Two AA cells lie end to end in a toy remote, and a flat contact closes each end of the row. Please design that contact; the same piece serves plus and minus.

Heights are from the cells' axis. The plastic housing has a groove at each end, 17.45 mm wide, from 7.4 mm below the axis to 3.6 mm above. From there a slit, 4.0 mm wide, leads up to the top of the wall, at 8.9 mm. The contact is pushed in from below, against the plastic, and must then stay in without glue or screws. On top of the wall a 1 mm wire is soldered to it. At the minus end a coil spring, 5.5 mm in diameter, is soldered to its face on the axis.

Current is 0.1 A, the spring's push a few newtons. It should not rust in a damp toy box. 400,000 a year.

At 0.1 A the metal hardly matters electrically, so plain DC01 steel, 0.3 mm thick, replaces dearer brass. Nickel plating after cutting keeps off rust, edges included, except at the fold, and takes solder.

The shape is a T upside down. The plate is 17 mm wide, from 7.2 mm below the axis to 3.5 mm above, so it fills the groove and lies across the cell's axis, where the terminal is. From it a tab, 3.4 mm wide, runs up the slit.

The tab is the fastening. It comes straight from the press, passes through the slit, and is then folded back over the wall's top, about 9 mm above the axis. The wide shoulders stop the plate below, the fold holds it above. The inside bend radius equals the thickness, which soft steel takes without cracking. The nickel on it may not: the fold stretches the outer side by a third. A dab of lacquer therefore covers the bend once the wire is soldered, or it would rust there.

About 4 mm of tab lies flat after the fold, with a 1.2 mm hole for the 1 mm wire. Corners are rounded to 0.5 mm for the die and for fingers. One stroke makes hole and outline.

CAD program (CadQuery, mm):

```python
"""Battery contact. The plate as fitted, with its tab folded toward its back.

Heights run along y and count from the remote's back: the cells' axis lies at y = AA_Z = 9. The cells are on the +z side.
"""

import math
import cadquery as cq

AA_Z = 9
TROUGH_R = 7.5
TROUGH_WALL = 1.4
CONTACT_T, CONTACT_W, CONTACT_Z, CONTACT_TAB = 0.3, 17, (1.8, 12.5, 22.5), 3.4
CONTACT_R, CONTACT_HOLE, CONTACT_HOLE_AT = 0.5, 1.2, (0, CONTACT_Z[2] - CONTACT_TAB / 2)
CONTACT_FOLD = AA_Z + TROUGH_R + TROUGH_WALL  # the tab is folded over the trough's end


def contact_outline():
    """(across, up) corners of a contact plate with its solder tab."""
    (low, shoulder, top), w, tab = CONTACT_Z, CONTACT_W / 2, CONTACT_TAB / 2
    return [(-w, low), (w, low), (w, shoulder), (tab, shoulder), (tab, top), (-tab, top), (-tab, shoulder), (-w, shoulder)]


def flat_contact():
    return (
        cq.Workplane("XY")
        .polyline(contact_outline())
        .close()
        .extrude(CONTACT_T)
        .edges("|Z")
        .fillet(CONTACT_R)
        .moveTo(*CONTACT_HOLE_AT)
        .circle(CONTACT_HOLE / 2)
        .cutBlind(CONTACT_T)
    )


def below(height):
    """Block that covers the flat contact up to a height."""
    return cq.Workplane("XY").box(2 * CONTACT_W, height, 4 * CONTACT_T, centered=(True, False, True))


r, flat = CONTACT_T, flat_contact()
straight = CONTACT_FOLD - r + 0.1
fold_end = straight + math.pi / 2 * (r + CONTACT_T / 2)

plate = flat.intersect(below(straight))
bend = (
    cq.Workplane("XZ", origin=(0, straight, 0))
    .center(0, CONTACT_T / 2)
    .rect(CONTACT_TAB, CONTACT_T)
    .revolve(90, (0, -r - CONTACT_T / 2, 0), (-1, -r - CONTACT_T / 2, 0))
)
tab = (
    flat.cut(below(fold_end))
    .translate((0, -fold_end, 0))
    .rotate((0, 0, 0), (1, 0, 0), -90)
    .translate((0, straight + r, -r))
)

result = plate.union(bend).union(tab)
```
